The belt housing at the back of a robot's elbow is closed by a cast cover, and this joint must keep splashes and welding dust off the belt (IP54).

Both parts have a machined joint face with the same outline. From the large pulley's axis it is an arc of R60 about (0, 0) and arcs of R24 about (−124, 26) and (−124, −26), joined by tangents. Each rim is 6 mm wide. M4 screws pass at (42.6, ±29.8), (−9, ±51.2), (−68, ±46) and (−141, ±26), through round bosses 12 to 13 mm across that grow inward from the rims.

The cover has no stop of its own: your part sets the gap, which should settle at about 0.85 mm. It is opened when the belt is changed. There is no pressure and no oil bath. We need 300 a year.

Two machined faces with eight screws need only a flat seal. I take 1 mm NBR sheet, which squeezes to about 0.85 mm and comes off whole when the cover is opened.

The frame follows the housing's outline 0.3 mm inside its edge. Rubber keeps its volume, so the squeeze spreads it by about 0.5 mm to each side (0.15 × 5.7 / 2 / 0.85), and a thin line of it stands some 0.2 mm out of the joint, which does no harm. The frame is 6.7 mm wide and covers the 6 mm rims with a little over on the inside.

The screws lie about 8 mm in from the edge on the large arc, so their 4.5 mm holes would break out of so narrow a frame and open a leak along the thread. Each hole therefore gets a round eye of 11 mm, with 3.25 mm of rubber all round it. The bosses behind are wider than that, so the eyes are fully backed.

A laser cuts outline and holes from the sheet in one go, and 300 a year don't need a die.

The model, in build123d:

```python
"""Belt gasket, drawn unsqueezed, with its middle at x = 0. The brief's two coordinates run along y and z, and the large pulley's axis is at y = 0, z = 195."""

import math
from typing import NamedTuple
from build123d import *

ELBOW_UP = 195
DRAFT = math.tan(math.radians(1.1))
STOCK = 3
GASKET = 0.85  # 1 mm NBR, as it is squeezed
PITCH = {3: 0.5, 4: 0.7, 5: 0.8, 6: 1, 8: 1.25, 10: 1.5}
TAP_DRILL = {3: 2.5, 4: 3.3, 5: 4.2, 6: 5, 8: 6.8, 10: 8.5}
CLEARANCE = {3: 3.4, 4: 4.5, 5: 5.5, 6: 6.6, 8: 9, 10: 11}
DRILL_POINT = 0.3  # of the diameter
X, Y, Z = Vector(1, 0, 0), Vector(0, 1, 0), Vector(0, 0, 1)
ALONG = {"x": X, "y": Y, "z": Z}


def point(axis, at, u, v):
    return Vector({"x": (at, u, v), "y": (u, at, v), "z": (u, v, at)}[axis])


def across(axis, at):
    """The sketch plane square to an axis; it has the two other coordinates, in the order x, y, z."""
    return Plane(point(axis, at, 0, 0), x_dir=Y if axis == "x" else X, z_dir=-Y if axis == "y" else ALONG[axis])


def polar(radius, angle, centre=(0, 0)):
    return centre[0] + radius * math.cos(math.radians(angle)), centre[1] + radius * math.sin(math.radians(angle))


def disc(d, centre=(0, 0)):
    return [(*centre, d / 2)]


def inset(shape, by):
    return [(u, v, r - by) for u, v, r in shape]


def tangents(shape):
    """The straight runs of a shape: start, end and heading of each."""
    runs = []
    for (u0, v0, r0), (u1, v1, r1) in zip(shape, (*shape[1:], shape[0])):
        heading = math.degrees(math.atan2(v1 - v0, u1 - u0) - math.asin((r1 - r0) / math.hypot(u1 - u0, v1 - v0)))
        runs.append((polar(r0, heading - 90, (u0, v0)), polar(r1, heading - 90, (u1, v1)), heading))
    return runs


def sketch(shape):
    if len(shape) == 1:
        return Face(Wire.make_circle(shape[0][2], Plane((*shape[0][:2], 0))))
    edges, runs = [], tangents(shape)
    for (u, v, r), (_, arrive, before), (leave, end, after) in zip(shape, (runs[-1], *runs), runs):
        if abs(r) > 1e-6:
            turn = (after - before) % 360 - 360 * (r < 0)
            edges.append(Edge.make_three_point_arc(arrive, polar(r, before + turn / 2 - 90, (u, v)), leave))
        edges.append(Edge.make_line(leave, end))
    return Face(Wire(edges))


def chamfered(profile):
    """A turned profile of (diameter, z, chamfer) as plain (radius, z) points."""
    points, out = [Vector(d / 2, z) for d, z, *_ in profile], []
    for k, (_, _, *size) in enumerate(profile):
        ways = [(points[n % len(points)] - points[k]).normalized() * size[0] for n in (k - 1, k + 1)] if size else [Vector()]
        out += [((points[k] + way).X, (points[k] + way).Y) for way in ways]
    return out


def pad(shape, axis, start, end, mode=Mode.ADD):
    extrude(across(axis, start) * sketch(shape), end - start, dir=ALONG[axis], mode=mode)


def drafted(shape, axis, start, end, parting=0, true_at=None, rounds=(0, 0), slope=DRAFT, mode=Mode.ADD):
    """A pad that narrows away from the parting (a pocket, with a negative slope), with its end edges rounded."""
    levels = [start, *([parting] if min(start, end) < parting < max(start, end) else []), end]
    true_at = min(levels, key=lambda h: abs(h - parting)) if true_at is None else true_at
    with BuildPart() as feature:
        loft([across(axis, h) * sketch(inset(shape, slope * (abs(h - parting) - abs(true_at - parting)))) for h in levels], ruled=True)
        for level, radius in zip((start, end), rounds):
            if radius:
                fillet(min(feature.faces().filter_by(GeomType.PLANE), key=lambda f: abs(f.center().dot(ALONG[axis]) - level)).edges(), radius)
    add(feature.part, mode=mode)


def spun(shape, at=(0, 0, 0), along=Z, mode=Mode.ADD):
    """A shape of (radius, height) revolved about an axis."""
    axis = Plane(at, z_dir=along)
    revolve(Plane(at, x_dir=axis.x_dir, z_dir=-axis.y_dir) * sketch(shape), Axis(at, along), mode=mode)


def turned(profile, at=(0, 0, 0), along=Z, mode=Mode.ADD):
    spun([(r, z, 0) for r, z in chamfered(profile)], at, along, mode)


class Holes(NamedTuple):
    """Like holes. Their spots lie on the face that a head bears on; sink is a counterbore (across, high) over that face."""

    spots: list
    into: Vector
    d: float
    depth: float
    kind: str = "through"  # or blind, blind reamed, tap, tap through, ream, ream through
    sink: tuple = ()
    onward: float = 0  # a port is drilled on so far past its thread

    def then(self, gap, d, depth, kind="tap"):
        """The holes that these lead into."""
        return Holes([p + self.into * gap for p in self.spots], self.into, d, depth, kind)

    def placed(self, location):
        return self._replace(spots=[(location * Pos(p)).position for p in self.spots], into=(location * Pos(self.into)).position - location.position)

    def drilled(self):
        """The drill's diameter, and how deep it goes at that diameter."""
        if self.kind.startswith("tap"):
            return TAP_DRILL[self.d], self.depth + (self.onward or 3 * PITCH[self.d] * (self.kind == "tap"))
        return (round(self.d - (0.2 if self.d < 13 else 0.5), 1), self.depth + (self.kind == "ream")) if self.kind.startswith("ream") else (self.d, self.depth)

    def threads(self):
        return [{"male": False, "d": self.d, "pitch": PITCH[self.d], "from": list(p), "to": list(p + self.into * self.depth)} for p in self.spots]

    def solids(self):
        drill, deep = self.drilled()
        top = [(0, -self.sink[1]), (self.sink[0], -self.sink[1]), (self.sink[0], 0), (self.d, 0)] if self.sink else [(0, -0.5), (self.d, -0.5)]
        step = [(self.d, self.depth), (drill, self.depth)] if self.kind in ("tap", "ream") else []
        end = [(self.d, self.depth + 0.5), (0, self.depth + 0.5)] if "through" in self.kind else [(drill, deep), (0, deep + DRILL_POINT * drill)]
        with BuildPart() as hole:
            turned(top + step + end)
        return [Plane(p, z_dir=self.into) * hole.part for p in self.spots]


def holes(axis, at, way, spots, d, depth, kind="through", sink=()):
    return Holes([point(axis, at, *p) for p in spots], ALONG[axis] * way, d, depth, kind, sink)


class Flat(NamedTuple):
    """A milled level, with all that stood over it inside the shape. It is open if a cutter may run out past the shape."""

    axis: str
    at: float
    way: int
    shape: list
    high: float
    open: bool = True

    @property
    def into(self):
        return ALONG[self.axis] * self.way

    def solids(self):
        with BuildPart() as room:
            pad(self.shape, self.axis, self.at, self.at - self.way * self.high)
        return [room.part]


def cut(*features):
    for feature in features:
        add(feature.solids(), mode=Mode.SUBTRACT)


J4_AXIS = (0, ELBOW_UP)
BELT_REAR = -62
BELT_COVER_TOP = -43
BELT_RADIUS = 60
BELT_HOUSING = [(*J4_AXIS, BELT_RADIUS), (-124, ELBOW_UP + 26, 24), (-124, ELBOW_UP - 26, 24)]
BELT_SCREWS = [polar(BELT_RADIUS - 8, a, J4_AXIS) for a in (-100, -35, 35, 100)] + [(-141, ELBOW_UP + side * 26) for side in (-1, 1)] + [(-68, ELBOW_UP + side * 46) for side in (-1, 1)]
BELT_COVER_BOLTS = holes("x", BELT_REAR + 8, -1, BELT_SCREWS, CLEARANCE[4], 8, sink=(8, 12))


class Cover(NamedTuple):
    """A cast pan with a rounded back and a boss at each screw; hub is a boss for a bearing."""

    shape: list
    axis: str
    face: float
    top: float
    edge: float
    bolts: Holes
    hub: tuple = ()

    @property
    def way(self):
        return 1 if self.top > self.face else -1

    @property
    def parting(self):
        return self.face - self.way * 2

    @property
    def bosses(self):
        return [[v for name, v in zip("xyz", spot) if name != self.axis] for spot in self.bolts.spots]

    def joint(self):
        return Flat(self.axis, self.face, self.way, inset(self.shape, -2), STOCK + 1)

    def skin(self):
        with BuildPart() as skin:
            drafted(self.shape, self.axis, self.parting, self.top, self.parting, self.face, (0, self.edge), 2 * DRAFT)
            if self.hub:
                drafted(disc(64, self.hub), self.axis, self.top - self.way, self.top + self.way * 4, self.parting)
        return skin.part

    def room(self):
        mouth = self.parting - self.way
        with BuildPart() as room:
            drafted(inset(self.shape, COVER_RIM), self.axis, mouth, self.top - self.way * COVER_WALL, mouth, self.face, (0, self.edge - 5), 2 * DRAFT)
            for spot in self.bosses:
                drafted(disc(13, spot), self.axis, mouth - self.way, self.top, mouth - self.way, self.face, slope=-2 * DRAFT, mode=Mode.SUBTRACT)
            if self.hub:
                drafted(disc(60, self.hub), self.axis, self.top - self.way * 8, self.top, self.top, mode=Mode.SUBTRACT)
        return room.part


def gasket(axis, outside, inside, spots, screw):
    """A frame of rubber sheet with an eye at each screw.."""
    with BuildPart() as piece:
        pad(inset(outside, 0.3), axis, -0.5, 0.5)
        pad(inside, axis, -0.5, 0.5, Mode.SUBTRACT)
        for spot in spots:
            pad(disc(screw + 7, spot), axis, -0.5, 0.5)
        cut(holes(axis, -0.5, 1, spots, CLEARANCE[screw], 1))
    return piece.part


COVER_RIM, COVER_WALL = 6, 4
BELT_COVER = Cover(BELT_HOUSING, "x", BELT_REAR + GASKET, BELT_COVER_TOP, 8, BELT_COVER_BOLTS, J4_AXIS)
cover = BELT_COVER

result = gasket(cover.axis, cover.shape, inset(cover.shape, COVER_RIM + 1), cover.bosses, 4)
```
